We need the body of a small diaphragm air pump that holds its motor and houses the crank. Take the centre of the diaphragm's clamped face as datum, with y along the motor's shaft and z up. The plates below are 17 x 21 mm, the diaphragm is free inside an oval 12 x 16 mm, and four 1.6 mm tapping screws come up at (±6.4, ±8.3), 4.7 mm deep. The motor is 10 mm across, 8 mm over its flats and 15 mm long; its shaft lies at z 6.3 and its front at y 3.2, with a 4 mm bush. A rod 3.4 mm wide on the shaft reaches z 9.4, and its foot, 11 mm long, rises to z 1.3. The housing lies at z 12.9, and a 2 mm foam pad, 12.5 mm across and centred at (-4, 2), is squeezed between. The pump runs at 9,000 rpm with 2.2 N on the rod; 10,000 a year.

The frame must hold the motor square to the diaphragm and keep the crank covered. ABS moulds accurately and takes glue well, which matters because the motor is glued in.

The block follows the plates, 17 x 21 mm, and is 11.4 mm high, which leaves 1.5 mm for the pad. The crank room is the diaphragm's oval carried up to a 1.1 mm roof. A wall a little over 1 mm thick crosses it for the motor's front to seat on; it stops at z 1.9, 0.6 mm above the foot's highest point. The pocket behind has the motor's own section with flats, so the can cannot turn, and takes in 7.3 mm of its length.

A groove under the motor lets the crank room breathe. The roof reaches 2 mm past one side, because the pad extends to x -10.25. The screw holes taper from 1.35 to 1.15 mm.

The model, in CadQuery:

```python
"""Pump frame. Crankcase and motor pocket under a plain roof."""

import cadquery as cq

PLAY = 0.1
RIB_DRAFT = 0.6
SKIN = 1.2
PUMP_W = 17
PUMP_L = 21
PUMP_H = 11.4
ROOF_T = 1.1
EAVE = 2
TAB_W = 8.5
TAB_L = 5.5
PUMP_SCREWS = [(x, y) for x in (-6.4, 6.4) for y in (-8.3, 8.3)]
OVAL = (16, 12)
PISTON_T = 0.9
SHAFT_Z = 6.3
THROW = 0.4
MOTOR_Y = 3.2
MOTOR_D = 10
MOTOR_FLATS = 8
BUSH_D = 4
ALONG_Y = cq.Plane(origin=(0, MOTOR_Y, SHAFT_Z), xDir=(1, 0, 0), normal=(0, 1, 0))


def turned(*points):
    """A solid of revolution about z, from (diameter, z)."""
    return (
        cq.Workplane("XZ")
        .polyline([(d / 2, z) for d, z in points])
        .close()
        .revolve(360, (0, 0, 0), (0, 1, 0))
    )


def block(x, y, length, width, z0, z1, taper=RIB_DRAFT):
    """A rib or wall that narrows from z0 to z1."""
    return (
        cq.Workplane("XY", origin=(x, y, z0))
        .rect(length, width)
        .extrude(z1 - z0, taper=taper)
    )


def crankcase():
    room = cq.Workplane("XY").slot2D(*OVAL, 90).extrude(PUMP_H - ROOF_T, taper=RIB_DRAFT)
    # the wall that the motor seats on
    wall = block(0, MOTOR_Y - SKIN / 2, PUMP_W, SKIN + 0.15, PUMP_H, THROW + PISTON_T + 0.6)
    return room.cut(wall)


def motor_pocket(length=PUMP_L / 2 - MOTOR_Y):
    """The motor is glued in; the groove under it vents the crankcase"""
    flats = (
        cq.Workplane(ALONG_Y)
        .center(0, PLAY)
        .rect(2 * MOTOR_D, MOTOR_FLATS + 2 * PLAY)
        .extrude(length)
    )
    groove = (
        cq.Workplane(ALONG_Y)
        .center(0, MOTOR_FLATS / 2 + PLAY)
        .rect(3, 1.8)
        .extrude(length)
    )
    bush = cq.Workplane(ALONG_Y).circle(BUSH_D / 2 + PLAY).extrude(2, both=True)
    return (
        cq.Workplane(ALONG_Y)
        .circle(MOTOR_D / 2 + PLAY)
        .extrude(length)
        .intersect(flats)
        .union(groove)
        .union(bush)
    )


eaves = PUMP_H - ROOF_T
frame = (
    cq.Workplane("XY", origin=(0, 0, eaves))
    .placeSketch(cq.Sketch().rect(PUMP_W, PUMP_L).vertices().fillet(1))
    .extrude(-eaves, taper=RIB_DRAFT)
)

left, right, end = -PUMP_W / 2 - EAVE, PUMP_W / 2, PUMP_L / 2
roof = (
    cq.Workplane("XY", origin=(0, 0, eaves))
    .polyline([
        (left, -end + 3),
        (-right, -end + 3),
        (-right, -end),
        (right, -end),
        (right, end),
        (left + TAB_W, end),
        (left + TAB_W, end + TAB_L),
        (left, end + TAB_L),
    ])
    .close()
    .extrude(ROOF_T)
    .edges("|Z")
    .fillet(0.5)
)

frame = frame.union(roof).cut(crankcase()).cut(motor_pocket())

screw = turned((0, 0), (1.35, 0), (1.15, eaves - 1), (0, eaves - 1))
for x, y in PUMP_SCREWS:
    frame = frame.cut(screw.translate((x, y, 0)))

result = frame
```
